Horizontal plate at each end of a robot's welded frame; it carries two wheel units. Datum: robot centre, x outward to this end, y across, mm.

- Bulkhead: 3 mm steel, outer face at x = 124, with slots 40.4 × 6.4 at y = ±150. The plate is welded there.
- Wheel units: spigot 87.96 across, 6 deep, centred at (240, ±178). Each has four M6 screws from above, ±50 in x and ±43 in y from that centre. Complete units must enter from the side.
- Deck posts on top: M6 screws from below at (174, ±186), heads flush.
- Skin brackets: M5 at (308, ±170).
- Electrical module, on one end only: M4 at (176, 0) and (244, 0). Both ends use the same plate.
- Load: up to 2.8 kN at one wheel's centre, on its unit's axis and 104 below the plate's middle, upward, along x or between.
- Skin inside: x = 335, y = ±250, corner radius 55.
- Make 300 a year.

The plate is a cantilever from the bulkhead. The worst push points up and outward, with the slant to the wheel's centre as its lever: √(116² + 104²) = 156 mm. With 2.8 kN, and only half the 490 width counted, a 6 mm plate sees 436,800 / 1,470 = 297 MPa. S355 carries that; S235 would yield.

Each seat is an 88 slot with a round end, open to the side. Its mouth widens by 6 on each side at 45° to lead the unit in. The laser leaves the seats narrow, and they are milled to size after welding, because the heat moves them. Two tenons 40 wide set the plate in the bulkhead's slots, and four 6.6 holes take the welding jig.

All threads are cut straight into the plate, so no nuts are needed under the units. The price is a land of only 3 mm between the outer M6 threads and the seat. Corners of radius 52 follow the skin.

The part in CadQuery (millimetres):

```python
"""Axle plate."""

import cadquery as cq

CLEAR = {2.5: 2.9, 3: 3.4, 4: 4.5, 5: 5.5, 6: 6.6, 8: 9}
SUNK_HEAD = 2.24  # ISO 10642 head, in thread diameters


def pair(x, y):
    return [(x, -y), (x, y)]


def four(x, y):
    return pair(-x, y) + pair(x, y)


POST_AT = (174, 186)
FOOT_AT = (308, 170)
BAY_X = 121
BAY_Y = 245
BAY_T = 3
WALL_X = BAY_X + BAY_T
PLATE_T = 6
PLATE_X = 330
PLATE_R = 52
TENON_W = 40
TENON_Y = (-150, 150)
EAR_L = 12
UNITS = {"Charge diode": ((-210, 0), (56, 60, 20))}  # place and size
AXIS_X = 240
AXIS_Y = 178
SPIGOT_D = 88
SEAT_FLARE = 6
MOUNT_SCREWS = four(43, 50)


def about(centre, points):
    return [(centre[0] + x, centre[1] + y) for x, y in points]


def ears(unit):
    half = UNITS[unit][1][0] / 2 + EAR_L / 2
    return [(-half, 0), (half, 0)]


DIODE_THREADS = about((-UNITS["Charge diode"][0][0], 0), ears("Charge diode"))
MODULE_SEATS, TOOLING_HOLES = pair(AXIS_X, AXIS_Y), pair(160, 100) + pair(310, 100)
MODULE_THREADS = [(x + u, y + v) for x, y in MODULE_SEATS for v, u in MOUNT_SCREWS]


def plate_blank(seat):
    """The axle plate with its two open seats, each so wide and flared at its mouth."""
    flare = SPIGOT_D / 2 + SEAT_FLARE
    mouths = cq.Workplane("XY").pushPoints(pair(AXIS_X, BAY_Y))
    slots = mouths.slot2D(2 * (BAY_Y - AXIS_Y) + seat, seat, 90).extrude(PLATE_T)
    flares = mouths.polygon(4, 2 * flare).extrude(PLATE_T)
    tenons = (
        cq.Workplane("XY")
        .pushPoints([(WALL_X, y) for y in TENON_Y])
        .rect(2 * BAY_T, TENON_W)
        .extrude(PLATE_T)
    )
    return (
        cq.Workplane("XY", origin=(WALL_X, 0, 0))
        .box(PLATE_X - WALL_X, 2 * BAY_Y, PLATE_T, centered=(False, True, False))
        .edges("|Z and >X")
        .fillet(PLATE_R)
        .union(tenons)
        .cut(slots)
        .cut(flares)
    )


plate = (
    plate_blank(SPIGOT_D)
    .faces(">Z")
    .workplane(origin=(0, 0, PLATE_T))
    .pushPoints(MODULE_THREADS)
    .hole(6)
    .pushPoints(TOOLING_HOLES)  # for the welding jig
    .hole(CLEAR[6])
    .pushPoints(pair(*FOOT_AT))
    .hole(5)
    .pushPoints(DIODE_THREADS)
    .hole(4)
    .faces("<Z")
    .workplane(origin=(0, 0, 0))
    .pushPoints(pair(*POST_AT))
    .cskHole(CLEAR[6], SUNK_HEAD * 6 + 0.2, 90)
)

result = plate
```
